An indoor show robot, 400 mm square with 50 mm corners, needs a floor for its electronics. Ten a year. Datum: body centre, x right, y forward, mm.

- Clamped between printed shells, whose positions scatter, by M4 screws at (±105, ±188), (±136, ±188) and the same with x and y exchanged.
- M4 supports: (±62, ±173), (±144, 0), (±158, 0).
- 3 mm hex key passes at (±151, ±11.5).
- Centre: 16 mm stop button; turret on four M3 screws, 40 circle, at 45°. It's struck with 150 N. The button's terminals hang 10.5 mm above the battery's metal strap.
- Standoffs, shank 4.2, in rectangles: 150 x 74 about (0, 124); 106 x 66 about (-104, -112); 68 x 94 about (±141, 0); 58 x 49 about (90, -112).
- Grommets for 25 mm holes in 2 mm sheet: (±92, 0), (-84, 66), (-45, 45), (-20, -58).
- 3 mm tapping screws: (128, 158), (128, 172), (-128, -158), (-128, -172).
- An 8 x 3 staff at (-186, -118.5) swings out leftward.
- Air passes through at the right front for a 40 mm fan, which stands above the deck at the right rear.

Nearly everything here is a hole in a flat sheet, so the deck is laser-cut from 5052 aluminium with no bends. It is 2 mm thick, which the grommets fit.

The slap decides whether that is enough. As a 376 mm square plate held at its edges, it dips 0.0116 × 150 × 376²/52,000, about 5 mm. The inner supports reduce this, and a test must confirm it. Even 5 mm would leave 10.5 - 5 = 5.5 mm between the button's terminals and the battery's strap.

The outline is 394 mm square, 3 mm inside the body all round, so the edge can't stand proud of the shells. The shells' M4 holes are 4.8 mm wide to take up the prints' scatter; the other M4 holes are 4.5 mm. The key passes through 6 mm holes.

The staff gets a 7 mm slot that is open at the left edge, so that it can swing out. The slot ends 6 mm behind the staff. Four slots of 60 x 8 mm at the right front let the fan's air through.

The part in CadQuery (millimetres):

```python
"""Deck."""

import math
import cadquery as cq

HALF = 200  # half the side of the body
CORNER_R = 50
SHELL_TOP = 138
BAND_Z = 140
SEAM = 122  # from the middle of a face to its seams
FLAG_SLOT = 7
FIXING = 188  # line of the shell screws
TOP_FIXINGS = (105, 136)
BAND_HOLE = 4.8  # M4, ISO 273 coarse: takes up the scatter of the printed shells
DECK_T, DECK_HALF = BAND_Z - SHELL_TOP, 197
DECK_VENTS, DECK_VENT_SIZE = [(100 + 16 * k, 112) for k in range(4)], (60, 8)
PILLAR_AT = (62, 173)
CLEAR = {2: 2.4, 2.5: 2.9, 3: 3.4, 4: 4.5, 5: 5.5}  # ISO 273, medium
POST_X = 151
CAP_PITCH = 23
BRIDGE_SCREW_X, ACCESS_D = 7, 6  # the second is the hole that the hex key passes
STOP_HOLE = 16.2
PEDESTAL_PCD = 40
EYE_HOLES = [(-6, -9), (-6, 9)]
HANGER_SCREWS = (158, 172)
FLAG_AT = (-186, -SEAM + FLAG_SLOT / 2, 50)
STAFF_W = 8
STANDOFF_D = 4.2
BOARD_INSET = 5
POWER_SIZE, POWER_AT = (160, 84), (0, 124)
DRIVER_SIZE, DRIVER_X = (78, 104), 141
CONTROL_SIZE, CONTROL_AT = (116, 76), (-104, -112)
COMPUTER_AT = (100, -112)
COMPUTER_HOLES = [(x, y) for x in (-39, 19) for y in (-24.5, 24.5)]  # Raspberry Pi pattern, 58 x 49
GROMMET_HOLE = 25
GROMMETS = dict(left=(-92, 0), right=(92, 0), battery=(-84, 66), front=(-45, 45), rear=(-20, -58))
HALVES = (1, -1)  # right and left, or front and rear


def four(x, y):
    return [(i * x, j * y) for j in (1, -1) for i in (1, -1)]


def around(d, count, start=0):
    turns = [math.radians(start + 360 * k / count) for k in range(count)]
    return [(d / 2 * math.cos(t), d / 2 * math.sin(t)) for t in turns]


def both_halves(points):
    """The points, and the same points half a turn round the middle."""
    return [(half * x, half * y) for half in HALVES for x, y in points]


def board_holes(size):
    return four(size[0] / 2 - BOARD_INSET, size[1] / 2 - BOARD_INSET)


def plan(half, thickness):
    """A plate with the body's outline, or one that runs parallel inside it."""
    return (
        cq.Workplane("XY")
        .rect(2 * half, 2 * half)
        .extrude(thickness)
        .edges("|Z")
        .fillet(CORNER_R - HALF + half)
    )


TOP_SCREWS = [p for along in TOP_FIXINGS for p in four(along, FIXING) + four(FIXING, along)]
HANGER_X = SEAM - EYE_HOLES[0][0]
BOARDS = [
    (POWER_AT, POWER_SIZE),
    (CONTROL_AT, CONTROL_SIZE),
    *((at, DRIVER_SIZE) for at in both_halves([(DRIVER_X, 0)])),
]


def spots(at, points):
    """Where the points of a pattern lie in plan."""
    return [(at[0] + x, at[1] + y) for x, y in points]


DECK_SCREWS = four(*PILLAR_AT) + both_halves([(POST_X - BRIDGE_SCREW_X, 0), (POST_X + BRIDGE_SCREW_X, 0)])
BOARD_SCREWS = [p for at, size in BOARDS for p in spots(at, board_holes(size))]
COMPUTER_SCREWS = spots(COMPUTER_AT, COMPUTER_HOLES)
HANGER_FIXINGS = both_halves([(HANGER_X, y) for y in HANGER_SCREWS])


deck = (
    plan(DECK_HALF, DECK_T)
    .faces(">Z")
    .workplane(origin=(0, 0, 0))
    .pushPoints([(-HALF, FLAG_AT[1])])
    .slot2D(2 * (HALF + FLAG_AT[0] + STAFF_W + 2), FLAG_SLOT)
    .cutThruAll()
    .pushPoints(DECK_VENTS)
    .slot2D(*DECK_VENT_SIZE, 90)
    .cutThruAll()
    .pushPoints(TOP_SCREWS)
    .hole(BAND_HOLE)
    .pushPoints(DECK_SCREWS)
    .hole(CLEAR[4])
    .pushPoints(four(POST_X, CAP_PITCH / 2))
    .hole(ACCESS_D)
    .pushPoints(around(PEDESTAL_PCD, 4, 45) + HANGER_FIXINGS)
    .hole(CLEAR[3])
    .pushPoints(BOARD_SCREWS + COMPUTER_SCREWS)
    .hole(STANDOFF_D)
    .pushPoints(list(GROMMETS.values()))
    .hole(GROMMET_HOLE)
    .pushPoints([(0, 0)])
    .hole(STOP_HOLE)
)

result = deck
```
